Please design the sliding jaw of a pneumatic gripper; we build 800 a year. It carries the user's finger and travels 100 mm in a T-slot in an aluminium block.

Take the slot floor at the jaw's inner end, on its centre plane, as datum. The slot is 43.5 wide up to 22.5, then 24.5 wide up to 36.5. Hard anodising will take 0.03 mm off these fits, and the final play must stay under 0.05 mm.

A pinion (module 1.5, 26 teeth, 20°, 16 wide) has its axis 39.25 to the left, looking from the jaw's inner end toward its outer end. It faces the jaw 16.5 from the inner end when open and 116.5 when closed, with its teeth from 5.5 to 21.5 high.

An upright is screwed to the inner end at heights 9 and 27, and pushes or pulls with up to 2,494 N, along a line 40.5 below the datum. The teeth may see the same force. The finger sits 38 high on three M10 screws at 22 pitch, the middle one at 114.5, with 15 mm centring sleeves sunk 3 deep. It may pull up with 9,000 N. The jaw must end within 150 mm.

Sliding faces and rack teeth both need a hard skin, so the jaw is 16MnCr5: milled from bar, rack cut, case hardened, ground and blackened. The rack's tooth root sees 2,494 / (16 x 1.5 x 0.485), about 214 MPa.

At 148 mm the jaw uses nearly all its room, which keeps the guide loads down. The neck is ground 0.07 mm under the slot as cut, and anodising leaves 0.04. The foot is 42.5 wide, so its flanks run free and only the neck guides sideways.

The rack is part of the foot's flank. Its band is stepped back 0.5 mm at sole and shoulder, so no tooth edge scrapes the aluminium. A 3.9 mm land remains beside it. The finger pulls 40.5 mm outward of the jaw's middle, so under 9,000 N that land peaks at about 23 MPa where the slot is unbroken.

Relief grooves at the neck's root give the grinding wheel room to run out. The sleeve seats have a 0.5 mm root radius against quench cracks. The two end holes are cleared to 10.5 mm for 10 mm, so that short M10 screws can stretch.

CAD program (CadQuery, mm):

```python
"""Jaw. Origin under the middle of the inner end, in the sole, 0.035 above the slot floor; the rack looks toward +y.
The constants for slot, top and end screws are heights above the block's base, which is 83.5 under the slot floor.
JAW_INNER and SEAT_CENTRE count along the slot from the pinion's axis, with the jaw open."""

from math import isclose, pi, radians, sqrt, tan
import cadquery as cq

LEAD_IN = 0.5
EDGE_BREAK = 0.3
DRILL_POINT = 140
LANE_PITCH = 78.5
LANE = LANE_PITCH / 2
NECK_W = 24.5
SLOT_FLOOR, SLOT_ROOF = 83.5, 106
M10 = (10, 1.5, 8.5)
SLEEVE_D = 15
SLEEVE_L = 6
SLEEVE_SEAT = SLEEVE_L / 2
JAW_L, JAW_INNER, JAW_TOP = 148, -16.5, 121.5
GUIDE_PLAY = 0.07  # the anodic layer leaves 0.04; each jaw is ground to its measured slot
SEAT_CENTRE, SEAT_PITCH = 98, 22
FINGER_THREAD = 20
SEAT_ROOT_R = 0.5  # keeps the seats from cracking in the quench; the sleeve's chamfer clears it
RELIEF_D, RELIEF_OUT = 2, 0.6  # grinding relief at the root of the neck
JAW_NECK = NECK_W - GUIDE_PLAY
JAW_BOTTOM = SLOT_FLOOR + GUIDE_PLAY / 2
JAW_H, FOOT_H = JAW_TOP - JAW_BOTTOM, SLOT_ROOF - SLOT_FLOOR - GUIDE_PLAY
SEAT_XS = [SEAT_CENTRE + k * SEAT_PITCH for k in (-1, 0, 1)]
UPPER_SCREW_Z = 110.5
LOWER_SCREW_Z = 92.5
SCREW_THREAD = 30
SCREW_RELIEF_D, SCREW_RELIEF = 10.5, 10  # clearance before the threads: each screw stretches over 16.5 mm, 6.5 in the upright and 10 here
SCREW_ZS = [UPPER_SCREW_Z, LOWER_SCREW_Z]
MODULE, TEETH, PRESSURE_ANGLE = 1.5, 26, 20
RACK_GAPS = range(-3, 25)  # counted from the tooth that faces the pinion when the jaw is open
RACK_LAND, RACK_RELIEF = 17.5, 0.5  # beyond the land, sole and shoulder are stepped back, so that no tooth touches the guide
PITCH_R, PITCH = MODULE * TEETH / 2, pi * MODULE
RACK_LINE = LANE - PITCH_R
RACK_ROOT, RACK_TIP = RACK_LINE - 1.25 * MODULE, RACK_LINE + MODULE
FOOT_W = 2 * RACK_TIP
RACK_XS = [(k + 0.5) * PITCH - JAW_INNER for k in RACK_GAPS]


def core_depth(thread, depth):
    """A blind thread is drilled two and a half pitches deeper."""
    return depth + 2.5 * thread[1]


def drilled(d, start, depth, point=DRILL_POINT):
    return [(d / 2, start), (d / 2, depth), (0, depth + d / 2 / tan(radians(point / 2)))]


def tapped(thread, start, depth, core=None):
    d, _, drill = thread
    return [(d / 2, start), (d / 2, depth), *drilled(drill, depth, core or core_depth(thread, depth))]


def seat(d, depth, lead=EDGE_BREAK):
    return [(d / 2 + lead, 0), (d / 2, lead), (d / 2, depth)]


def relieved_thread():
    """The clearance hole and the thread behind it, for a socket screw."""
    return drilled(SCREW_RELIEF_D, 0, SCREW_RELIEF), tapped(M10, 0, SCREW_THREAD)


def half_section(points):
    """A turned outline, given as (radius, z)."""
    return cq.Workplane("XZ").polyline(points).close()


def hole(at, into, outline, above=2):
    """The room of a stepped hole, given as (radius, depth); it starts above the face, to clear a slope."""
    floor = [(0, outline[-1][1])] if outline[-1][0] else []
    top = outline[0][1] - above
    room = half_section([(0, top), (outline[0][0], top), *outline, *floor]).revolve(360, (0, 0, 0), (0, 1, 0))
    return room.val().moved(cq.Plane(origin=at, normal=into).location)


def t_section(neck, foot, bottom, shoulder, top):
    """Corners of a T that stands on its foot, as (y, z)."""
    half = [(foot / 2, bottom), (foot / 2, shoulder), (neck / 2, shoulder), (neck / 2, top)]
    return half + [(-y, z) for y, z in reversed(half)]


flank = tan(radians(PRESSURE_ANGLE))
half_gap = [(PITCH / 4 + (y - RACK_LINE) * flank, y) for y in (RACK_ROOT, RACK_TIP)]
jaw = (
    cq.Workplane("YZ")
    .polyline(t_section(JAW_NECK, FOOT_W, 0, FOOT_H, JAW_H))
    .close()
    .extrude(JAW_L)
    .faces("<X or >X")
    .edges()
    .chamfer(LEAD_IN)
    .edges("|X and (<Z or >Z)")
    .chamfer(EDGE_BREAK)
)
root_y, root_z = JAW_NECK / 2 + RELIEF_OUT, FOOT_H + RELIEF_OUT
for way in (1, -1):
    jaw = jaw.cut(
        cq.Workplane("YZ")
        .center(way * (root_y + RELIEF_D), root_z + RELIEF_D)
        .slot2D(2 * sqrt(2) * RELIEF_D + RELIEF_D, RELIEF_D, way * 45)
        .extrude(JAW_L)
    )

# Rack, on a band that lies below both sliding faces
jaw = jaw.cut(
    cq.Workplane("YZ")
    .pushPoints([(RACK_LAND + FOOT_W / 4, z) for z in (0, FOOT_H)])
    .rect(FOOT_W / 2, 2 * RACK_RELIEF)
    .extrude(JAW_L)
)
gap = half_gap + [(-x, y) for x, y in reversed(half_gap)]
gaps = cq.Workplane("XY")
for rack_x in RACK_XS:
    gaps = gaps.polyline([(rack_x + x, y) for x, y in gap]).close()
jaw = jaw.cut(gaps.extrude(FOOT_H))

# Finger seats and the holes for the upright's screws
for x in SEAT_XS:
    jaw = jaw.cut(hole((x - JAW_INNER, 0, JAW_H), (0, 0, -1), seat(SLEEVE_D, SLEEVE_SEAT) + tapped(M10, SLEEVE_SEAT, FINGER_THREAD)))
jaw = (
    jaw.edges("%CIRCLE")
    .filter(lambda edge: isclose(edge.radius(), SLEEVE_D / 2))
    .edges("<Z")
    .fillet(SEAT_ROOT_R)
)
for z in SCREW_ZS:
    for outline in relieved_thread():
        jaw = jaw.cut(hole((0, 0, z - JAW_BOTTOM), (1, 0, 0), outline))

result = jaw
```
